- Takes a car inlet's 9 mm power pin and passes 32 A continuously into a 6 mm² wire; contact temperature up to 100 °C.
- Datum: front of the retainer behind it, z toward the car.
- Plastic nose: seat 13.4 across to z 6.15; then a chamber from 12.4 down to 12.0 across, ending at z 30.95. The pin enters through a 9.6 mm mouth beyond.
- An 11 x 1.5 silicone O-ring seals the seat.
- Retainer slot: 6.0 wide, open to one side; the wire joint may reach z -10.
- A steel coil is provided to press the contact on the pin: 0.5 mm wire, 2.6 long, 9.5 bore when free.
- 30 N along z each way, 10,000 matings, pins worn by up to 0.1 mm.
- 40,000 a year.

At 100 °C brass slowly loses its spring, and an alloy that keeps it is dear and needs hardening. Since a steel coil does the pressing, plain brass C260 can do the conducting. The socket is turned from 14 mm bar, slit and silver-plated.

The bore is 9.05 mm, so the fingers lie almost straight on a 9 mm pin. Six slits, 0.5 wide and 20 long, make them soft enough to follow a worn one. From 3 mm behind the mouth the bore widens by 0.25 mm, which keeps the contact under the coil.

The coil's groove has a 10.5 mm root, so the coil sits stretched by 1 mm. Here the fingers are thinnest: about 18 mm² remain, or 1.8 A/mm².

The 13.2 mm collar holds the O-ring and stops on the chamber's step, 0.4 mm a side. A barrel of 5.6 mm with a 3.6 mm cup takes the wire.

CAD program (FreeCAD, mm):

```python
"""Power socket."""

import FreeCAD as App
import Part
from FreeCAD import Vector
from math import radians, tan

PLAY = 0.1
LARGE_RING = (11, 1.5)
RING_STRETCH = 0.1
GLAND_W = 2
COLLAR_L = 6
BARREL_L = 10
CUP_DEPTH = 8
CHAMFER = 0.2
BORE_PLAY, LAND, RELIEF, RAMP, LEAD_IN, SLIT, BORE_PAST = 0.05, 3, 0.25, 1, 0.3, 0.5, 1.5  # socket bores
COIL_GROOVE_W = 2.8
COIL_LIP = 0.8

# power socket
d, length, collar, barrel, cup = 11, 24.5, 13.2, 5.6, 3.6
pin, finger_l, fingers = 9, 20, 6
wire = 0.5  # coil wound smaller than its groove: each finger presses with 6 N, and 4 N on a pin worn by 0.1


def turned(profile):
    """A solid of revolution about z, from points (radius, z)."""
    points = [Vector(r, 0, z) for r, z in profile]
    face = Part.Face(Part.makePolygon(points + points[:1]))
    return face.revolve(Vector(0, 0, 0), Vector(0, 0, 1), 360)


def drill_point(d):
    return d / 2 / tan(radians(70))


def groove(root_d, middle, width):
    return turned([(root_d / 2, middle - width / 2), (root_d + 2, middle - width / 2), (root_d + 2, middle + width / 2), (root_d / 2, middle + width / 2)])


end = COLLAR_L + length
cup_floor = CUP_DEPTH - BARREL_L

# The outside from the front of the collar to the working end
front = [(collar / 2, COLLAR_L), (d / 2, COLLAR_L), (d / 2, end - CHAMFER), (d / 2 - CHAMFER, end)]

# The barrel, and the collar's back with a lead-in for the O-ring
back = [
    (barrel / 2 - CHAMFER, -BARREL_L),
    (barrel / 2, CHAMFER - BARREL_L),
    (barrel / 2, 0),
    (collar / 2 - CHAMFER, 0),
    (collar / 2, 2 * CHAMFER),
]

# The bore from its mouth, relieved behind a land
r = (pin + BORE_PLAY) / 2
root, slope = end - finger_l, tan(radians(30))
drilled, relief = r - PLAY, r + RELIEF / 2
inside = [
    (r + LEAD_IN, end),
    (r, end - LEAD_IN / slope),
    (r, end - LAND),
    (relief, end - LAND - RAMP),
    (relief, root),
    (drilled, root - RAMP),
    (drilled, root - BORE_PAST),
    (0, root - BORE_PAST - drill_point(2 * drilled)),
]

part = turned([(0, cup_floor + drill_point(cup)), (cup / 2, cup_floor), (cup / 2, -BARREL_L), *back, *front, *inside])
part = part.cut(groove(LARGE_RING[0] + RING_STRETCH, COLLAR_L / 2, GLAND_W))

# The groove round the socket's tips
part = part.cut(groove(d - wire, end - COIL_LIP - COIL_GROOVE_W / 2, COIL_GROOVE_W))

for i in range(fingers // 2):
    slit = Part.makeBox(2 * d, SLIT, 2 * finger_l, Vector(-d, -SLIT / 2, root))
    slit.rotate(Vector(0, 0, 0), Vector(0, 0, 1), i * 360 / fingers)
    part = part.cut(slit)

result = part
Part.show(result)
```
